- Two of these form a sleeve that rides up and down with a robot's lift and keeps hands out of the cabinet's opening.
- Top: both join a lid 402 × 196 mm, 2 thick, with corner radii of 3.
- Outside: the opening in the cabinet's top is 421 × 216, in sheet whose underside is 1 mm below the sleeve's upper edge when the lift is down.
- Inside: a fixed column 176 mm square, centred across the 196.
- Travel: 600 mm upward at 100 mm/s. The opening must stay filled over all of it.
- Load: its own weight, and a hand that leans on it.
- 400 a year.

At full stroke the sleeve must still reach below the cabinet's top, so its length is the 600 mm of travel plus 30. That leaves 29 mm under the sheet.

A closed box can't be folded easily from one strip, because the last side meets the press. I split it into two equal L-shaped walls: one long side, one end and a single bend each. Turned by half a turn, the second closes the first at two butt corners, so one drawing serves both.

The sheet is 1.5 mm DC01, since the lift carries it; each wall weighs about 4.4 kg. The long sides clear the column by 8.5 mm, and outside there are 9 to 10 mm to the opening. The bends' outside radius of 3 mm matches two of the lid's corners. The two butt corners are square and stand 1.2 mm out past the lid's other two, so their edges must be broken by 0.5 mm once the sleeve is joined, since hands lean there.

The part in FreeCAD (millimetres):

```python
"""Guard wall. A side and an end of the sleeve, about its middle, with its upper edge on z = 0."""

import FreeCAD as App
import Part
from FreeCAD import Vector

LIFT_STROKE = 600
HOOD_X = (-274, -95)
HOOD_W = 196
GUARD_X, GUARD_W, GUARD_T, GUARD_L = (HOOD_X[0], 128), HOOD_W, 1.5, LIFT_STROKE + 30  # a sleeve that rides with the lift and fills its opening all the way


def folded(points, thickness, radius):
    """Section of bent sheet along its middle line."""
    start, corner, end = points  # one square bend
    u = (start - corner).normalize()
    v = (end - corner).normalize()
    middle = (u + v).normalize()
    centre = corner + (u + v) * (radius + thickness / 2)
    outer = radius + thickness

    a, b = start - v * (thickness / 2), centre - v * outer
    c, d = centre - u * outer, end - u * (thickness / 2)
    e, f = end + u * (thickness / 2), centre - u * radius
    g, h = centre - v * radius, start + v * (thickness / 2)
    edges = [
        Part.LineSegment(a, b).toShape(),
        Part.Arc(b, centre - middle * outer, c).toShape(),
        Part.LineSegment(c, d).toShape(),
        Part.LineSegment(d, e).toShape(),
        Part.LineSegment(e, f).toShape(),
        Part.Arc(f, centre - middle * radius, g).toShape(),
        Part.LineSegment(g, h).toShape(),
        Part.LineSegment(h, a).toShape(),
    ]
    return Part.Face(Part.Wire(edges))


x, y = (GUARD_X[1] - GUARD_X[0] - GUARD_T) / 2, (GUARD_W - GUARD_T) / 2
section = folded([Vector(GUARD_T / 2 - x, -y, 0), Vector(x, -y, 0), Vector(x, GUARD_W / 2, 0)], GUARD_T, GUARD_T)
wall = section.extrude(Vector(0, 0, -GUARD_L))

result = wall
Part.show(result)
```
